A turning plate is kept from lifting by one nut on the fixed hub at its centre.

Heights are from the nut's seat.
- Hub: M32x1 external thread from 1.5 to 5.45 mm, its last 0.7 mm chamfered; the first 1.5 mm is a relief. The seat is the hub's shoulder, 35 mm across, and the nut is tightened on it, not on the shim. A column 35 mm across later sits on the hub's end at 5.45 mm, and the nut must stay below it.
- Under the nut: a bronze shim, 43 mm outside and 35.4 mm inside, that sets the play.
- Around it: the plate's opening, 50 mm across, through which a tool must reach the nut from above.
- Pull: 3.7 kN when the plate is tilted.
- It must not work loose while the plate steps to and from rest 40 times a minute, yet come off with hand tools.
- 300 a year.

The height is nearly settled by the column: 5 mm leaves 0.45 mm below its shoulder. Between the hub's relief and its chamfer, 3.2 mm of thread engage. Taking half the cylinder as metal, π x 32 x 3.2 / 2 = 161 mm², so 3.7 kN shears the thread with 23 N/mm². Free-cutting steel 11SMnPb30 is ample, and it turns quickly from bar.

The nut is 42 mm across. That covers nearly all of the shim and leaves 4 mm all round inside the opening for a tool. An open spanner could not reach flats in there, so four slots, 5 mm wide and 2 mm deep, are milled in the rim for a pronged socket.

There is no height for a lock washer or second nut. Medium threadlocker holds it, and a hand tool still undoes it. The nut is tumbled and blackened.

CAD program (build123d, mm):

```python
"""Ring nut."""

from build123d import *

def steps(z, *rows, inside=False):
    """Section (d, z) of a stepped round from z upward. A row: d, its end, chamfers at its start and end."""
    points, side = [], 2 if inside else -2
    for d, end, *chamfers in rows:
        a, b = (*chamfers, 0, 0)[:2]
        points += [(d + side * a, z), (d, z + a), (d, end - b), (d + side * b, end)]
        z = end
    return list(dict.fromkeys((round(d, 6), round(z, 6)) for d, z in points))


HUB_THREAD = 32
NUT_D, NUT_H, NUT_SLOT, NUT_SLOTS = 42, 5, (5, 2), range(45, 360, 90)


def turn(outside, inside=(), grooves=(), mode=Mode.ADD):
    """Revolves a section about z and cuts its grooves (d, z, width)."""
    inside = inside or [(0, outside[0][1]), (0, outside[-1][1])]
    with BuildSketch(Plane.XZ) as section:
        Polygon(*dict.fromkeys((d / 2, z) for d, z in [*outside, *inside[::-1]]), align=None)
        for d, z, width in grooves:
            with Locations((d / 2, z)):
                Rectangle(5, width, align=Align.MIN, mode=Mode.SUBTRACT)
    return revolve(section.sketch, Axis.Z, mode=mode)


d = NUT_D
height = NUT_H
thread = HUB_THREAD

with BuildPart() as p:
    turn(steps(0, (d, height, 0, 0.5)), steps(0, (thread, height)))
    with PolarLocations(d / 2, len(NUT_SLOTS), NUT_SLOTS[0]):
        Box(2 * NUT_SLOT[1], NUT_SLOT[0], 2 * height, mode=Mode.SUBTRACT)

result = p.part
```
